The rear half of a robot figure's torso is a hollow plastic shell. It is screwed to a steel strip, and this part carries that strip from the figure's main beam.

- Datum: the rear face of the beam, which is level and 200 mm high.
- The strip is 760 mm wide, 100 mm high and 8 mm thick. Its near face stands upright, parallel to the beam, 811 mm behind it and centred on its height.
- Load at the strip: 25 kg of shell, and 0.4 kN of wind from the side.
- The strip must not shake visibly.
- Both ends are welded; the frame is painted afterwards.
- One for each ride, twelve a year.

The job is a short cantilever, loaded down by weight and sideways by wind, so a square hollow section suits both directions.

A 100 × 100 × 4 mm section matches the strip's height of 100 mm, which gives the strip a weld all round and a broad seat against twisting. Strength is not in question: wind and weight together give (400 + 250) × 811 / 45,300 = 12 MPa at the beam. The tip moves about 0.2 mm, so nothing shakes. A smaller tube would carry the load but would hold the strip less well.

It is cut from S355 section with two square saw cuts, 811 mm apart. It has no holes and no mitres, because both neighbours are flat and parallel.

The part in CadQuery (millimetres):

```python
"""Belly stub."""

import cadquery as cq

WALL = 6
BRIDGE = (150, 200, 5)
POST = (100, 100, 4)
SPIDER_T = 8
BELLY_PROFILE = [(2, 0), (2, 380), (150, 380), (185, 355), (310, 352), (345, 327), (470, 323), (505, 292), (625, 290), (660, 255), (770, 248), (805, 210), (900, 185), (900, 0)]


def box_corner(wall):
    return 2 * wall  # EN 10219


def box_tube(section, length):
    """A hollow section along +x."""
    w, h, wall = section
    bore = (
        cq.Workplane("YZ")
        .rect(w - 2 * wall, h - 2 * wall)
        .extrude(length)
        .edges("|X")
        .fillet(box_corner(wall) - wall)
    )
    return (
        cq.Workplane("YZ")
        .rect(w, h)
        .extrude(length)
        .edges("|X")
        .fillet(box_corner(wall))
        .cut(bore)
    )


BELLY_Y = BELLY_PROFILE[-1][0]


def make_belly_stub():
    return box_tube(POST, BELLY_Y - WALL - SPIDER_T - BRIDGE[0] / 2)


result = make_belly_stub()
```
